Three bundles of thin wires, 1.9 to 3.2 mm thick, cross a ledge in a robot hand's palm and go on over its edge, right where a moving spring passes. This part keeps wires and spring apart. Let x 0 be the ledge's wrist-side edge, with x toward the fingers, y along the ledge and z up from its top. The ledge is 6.4 mm wide in x, and the part may use y 0 to 14.8 before it meets a post.

A wire clamp of that footprint sits on top, held by an M2 screw at (3.2, 5.9). The bundles cross at y 2.4, 8.9 and 11.8. On the wrist side the first two run on nearly level, and the last bends down. The spring is 4 mm across and runs along y at x -2.2. Its centre is about 4 mm below the ledge at y 0 and 2 mm below at y 13.7, and shifts slightly as the thumb swings. The thumb's lever, which holds the spring's end near the post, comes as near as y 14.1 at x -7 to -4.5, so there the part must end before that. Fifty are needed a year.

The wires need a smooth path over the spring, so the part is a hood that grows out of a base under the clamp. Sintered PA12 gives this bent, thin-walled shape without tooling, and tumbling takes off the grain that would chafe the wires.

The base is 1.8 mm thick and shares the clamp's screw. One screw alone would let it turn, so a lip hooks 2 mm down over the ledge's far edge. The lip stops at y 11.8, clear of the rounded corner at the post.

From the base a 1.3 mm roof passes over the spring and turns down into an apron. The apron stands 0.6 mm beyond the spring and ends 7.5 mm below the ledge. Its outer bend has a 3.5 mm radius, so the wires are not kinked. A fence 2 mm high at the post's end keeps them from slipping off sideways into the spring.

The part in CadQuery (millimetres):

```python
"""Spring guard. It lies on the ledge under the wire clamp; a lip over the ledge's far edge keeps it square.

Coordinates are the hand's, with the same directions as the brief's: the brief's zero point lies at (44.3, 3.2, 5).
"""

import cadquery as cq

PRINT_PLAY = 0.25
CLEARANCES = {1.6: 1.8, 2: 2.2, 2.5: 2.7, 3: 3.4, 4: 4.5, 6: 6.6}
SEAT_PLAY = 0.1
WALL_X = (44.3, 50.7)
CLAMP_Y = (3.2, 18)
CLAMP_Z = 6.8
CLAMP_SCREW_Y = 9.1
GUARD_Z, GUARD_T, GUARD_GAP, GUARD_R, GUARD_FOOT = 5, 1.3, 0.6, 3.5, -2.5  # the clamp's base is a hood that leads the wires over the swing spring
GUARD_LIP, GUARD_LIP_Y = 2, 15  # its lip ends short of the milled corner at the post
FENCE_Y, FENCE_H = (16, 16.9), 2  # it keeps the wires from slipping off the hood's end
SWING_COIL_D = 4
SWING_SPRING_X = 42.1
EDGE_R = 1


def side_plane(y):
    """Sketches on it are in x and z; they extrude toward -y."""
    return cq.Workplane("XZ", origin=(0, y, 0))


BULKHEAD_MID_X = sum(WALL_X) / 2

rear, front, apron, roof = WALL_X[0], WALL_X[1] + SEAT_PLAY, SWING_SPRING_X - SWING_COIL_D / 2 - GUARD_GAP, CLAMP_Z - GUARD_T


def hood(y, proud, end, length):
    left, top = apron - GUARD_T - proud, CLAMP_Z + proud
    outer, inner = GUARD_R + proud, GUARD_R - GUARD_T
    return (
        side_plane(y)
        .moveTo(end, roof)
        .lineTo(end, top)
        .lineTo(left + outer, top)
        .tangentArcPoint((left, top - outer), relative=False)
        .lineTo(left, GUARD_FOOT + EDGE_R)
        .tangentArcPoint((left + EDGE_R, GUARD_FOOT), relative=False)
        .lineTo(apron, GUARD_FOOT)
        .lineTo(apron, roof - inner)
        .tangentArcPoint((apron + inner, roof), relative=False)
        .close()
        .extrude(length)
    )


plate = cq.Workplane("XY", origin=(WALL_X[0], CLAMP_Y[0], GUARD_Z)).box(
    WALL_X[1] - WALL_X[0], CLAMP_Y[1] - CLAMP_Y[0], CLAMP_Z - GUARD_Z, centered=False
)
base = (
    side_plane(GUARD_LIP_Y)
    .moveTo(rear, GUARD_Z)
    .lineTo(front, GUARD_Z)
    .lineTo(front, GUARD_Z - GUARD_LIP)
    .lineTo(front + GUARD_T, GUARD_Z - GUARD_LIP)
    .lineTo(front + GUARD_T, CLAMP_Z - EDGE_R)
    .tangentArcPoint((front + GUARD_T - EDGE_R, CLAMP_Z), relative=False)
    .lineTo(rear, CLAMP_Z)
    .close()
    .extrude(GUARD_LIP_Y - CLAMP_Y[0])
)
guard = (
    plate.union(base)
    .union(hood(FENCE_Y[1], 0, rear, FENCE_Y[1] - CLAMP_Y[0]))
    .union(hood(FENCE_Y[1], FENCE_H, rear - 2 * PRINT_PLAY, FENCE_Y[1] - FENCE_Y[0]))
    .copyWorkplane(cq.Workplane("XY", origin=(0, 0, CLAMP_Z)))
    .pushPoints([(BULKHEAD_MID_X, CLAMP_SCREW_Y)])
    .hole(CLEARANCES[2])
)

result = guard
```
